A 5.5 kW motor drives a compressor by one XPA V-belt. Design the pulley on the motor; 1,500 a year.

- Speed: 2,900 rpm, to be raised to 5,220 rpm. The driven pulley has a datum diameter of 100 mm.
- Load: 18 N m, peak 54 N m, belt pull 750 N.
- Shaft: 28 mm diameter, 60 mm long, from a 35 mm shoulder that is my datum. The key is 8 mm wide, runs from 5 to 55 mm and stands 3 mm proud.
- The motor's fixed end shield surrounds the shoulder, flush with it.
- Belt centre: 23 mm from the shoulder.
- Four bolt heads on a 130 mm circle stand 10 mm out from the shoulder's plane.
- A hexagonal spacer, 36 mm across flats, clamps the pulley against the shoulder; its face is at 33 mm.

Air at the pulley is warm and dusty.

The speed ratio of 1.8 sets the datum diameter: 1.8 × 100 = 180 mm. With an SPA groove of 38° the rim becomes 185.5 mm across and 20 mm wide.

I cast it in iron in sand, which forms the hollows beside an 8 mm web and saves turning them out. The hub is turned to 46 mm over 11 mm and gripped there, so that bore and groove are finished in one chucking and run true. At 28 m/s (π × 0.1855 m × 48.3 /s) the pulley is also balanced.

- **Nose:** 34 mm across and 2 mm long. It bears on the 35 mm shoulder and holds the wider hub 2 mm off the fixed end shield.
- **Rim:** starts 13 mm from the shoulder, 3 mm beyond the plane of the bolt heads.
- **Key:** about 24 mm of its straight length lies in the hub. At peak torque it presses with 54 N m / 14 mm / (24 × 3 mm²) = 54 MPa, which cast iron bears easily.

The part in build123d (millimetres):

```python
"""Motor pulley.

The origin is the belt's centre on the shaft's axis; z points away from the motor, whose shoulder is at z = -23.
"""

import math
from build123d import *

Z = Vector(0, 0, 1)
HERE, CUT = Location(), Mode.SUBTRACT


def lift(height):
    return Pos(0, 0, height)


def about(size):
    return -size / 2, size / 2


SAND_STOCK = 2.5
PLATE_X = 78
MOTOR_SHAFT = 28
MOTOR_KEY = (8, 7, 50, 4)
BELT_X = 101
PULLEY_W = 20
BIG_DATUM = 180
V_WIDTH = 11
V_ABOVE = 2.75
V_DEPTH = 13.75
BIG_HUB_D = 46
HUB_GRIP = 13
PULLEY_WEB = 8
PULLEY_RIM = 20
HUB_NOSE = (34, 2)  # bears on the shaft's shoulder and stands the hub off the end shield
BIG_VEE = 38


def outline(plane, *corners):
    """A polygon; a third number on a corner is its radius."""
    with BuildSketch(plane) as sketch:
        Polygon(*(corner[:2] for corner in corners), align=None)
        for corner in corners:
            if len(corner) > 2:
                fillet(sketch.vertices().sort_by_distance((*corner[:2], 0))[0], corner[2])
    return sketch.sketch


def oblong(plane, us, vs, radius=0):
    with BuildSketch(plane) as sketch:
        with Locations((sum(us) / 2, sum(vs) / 2)):
            if radius:
                RectangleRounded(us[1] - us[0], vs[1] - vs[0], radius)
            else:
                Rectangle(us[1] - us[0], vs[1] - vs[0])
    return sketch.sketch


def block(xs, ys, zs, radius=0, taper=0, mode=Mode.ADD):
    """A box from zs[0] to zs[1], with rounded upright edges."""
    extrude(oblong(Plane.XY.offset(zs[0]), xs, ys, radius), zs[1] - zs[0], taper=taper, mode=mode)


def turned(*corners, place=HERE, mode=Mode.ADD):
    """A section of (radius, z) revolved about the z axis of place."""
    axis = Plane(place)
    revolve(outline(Plane(place * Plane.XZ.location), *corners), Axis(axis.origin, axis.z_dir), mode=mode)


def stepped(start, *steps, place=HERE, mode=Mode.ADD):
    """A shaft or bore from z = start; each step is (diameter, the z where it ends)."""
    corners = [(0, start)]
    for d, end in steps:
        corners += [(d / 2, corners[-1][1]), (d / 2, end)]
    turned(*corners, (0, steps[-1][1]), place=place, mode=mode)


def ring(bore, outside, z0, z1, place=HERE, mode=Mode.ADD):
    turned((bore / 2, z0), (outside / 2, z0), (outside / 2, z1), (bore / 2, z1), place=place, mode=mode)


def holes(seats, d, depth=6, home=HERE):
    """A hole under each seat, in the piece that stands at home."""
    with Locations(*(home.inverse() * seat * lift(-depth) for seat in seats)):
        Cylinder(d / 2, depth, align=(Align.CENTER, Align.CENTER, Align.MIN), mode=CUT)


def chamfers(size, *rims):
    """On the circular edges (diameter, z) about the z axis."""
    circles = edges().filter_by(GeomType.CIRCLE)
    chamfer([rim for rim in circles for d, z in rims if abs(rim.radius - d / 2) + (rim.arc_center - Z * z).length < 0.001], size)


def keyway_floor(d, key):
    _, height, _, depth = key
    return d / 2 + height - depth + 0.3


def keyway(d, key, z0, z1):
    block((0, keyway_floor(d, key)), about(key[0]), (z0, z1), mode=CUT)


def vee(datum, angle, depth):
    """The corners of a V section at that datum diameter."""
    slope, top = math.tan(math.radians(angle / 2)), datum / 2 + V_ABOVE
    wide, narrow = V_WIDTH / 2 + V_ABOVE * slope, V_WIDTH / 2 - (depth - V_ABOVE) * slope
    return [(top, -wide), (top, wide), (top - depth, narrow), (top - depth, -narrow)]


def motor_pulley_casting():
    rim, half, hub, web = BIG_DATUM / 2 + V_ABOVE, PULLEY_W / 2 + SAND_STOCK, PLATE_X - BELT_X - SAND_STOCK, PULLEY_WEB / 2
    nave, inner, outer = BIG_HUB_D / 2 + SAND_STOCK, rim - PULLEY_RIM, rim + SAND_STOCK
    with BuildPart() as part:
        turned((0, hub), (nave - 0.5, hub, 1), (nave + 0.5, -web, 3), (inner - 1, -web, 3), (inner, -half, 1), (outer, -half, 1), (outer + 0.5, 0),
               (outer, half, 1), (inner, half, 1), (inner - 1, web, 3), (nave + 0.5, web, 3), (nave - 0.5, half, 1), (0, half))
    return part.part


rim, half, hub = BIG_DATUM + 2 * V_ABOVE, PULLEY_W / 2, PLATE_X - BELT_X
with BuildPart() as part:
    add(motor_pulley_casting())
    stepped(hub, (2 * BIG_HUB_D, -half), (rim, half), mode=Mode.INTERSECT)
    ring(BIG_HUB_D, 2 * BIG_HUB_D, hub, hub + HUB_GRIP, mode=CUT)
    ring(HUB_NOSE[0], 2 * BIG_HUB_D, hub, hub + HUB_NOSE[1], mode=CUT)
    holes([lift(half)], MOTOR_SHAFT, half - hub)
    chamfers(0.5, (rim, half), (rim, -half), (BIG_HUB_D, hub + HUB_NOSE[1]), (MOTOR_SHAFT, half), (MOTOR_SHAFT, hub))
    turned(*vee(BIG_DATUM, BIG_VEE, V_DEPTH), mode=CUT)
    keyway(MOTOR_SHAFT, MOTOR_KEY, hub, half)

result = part.part
```
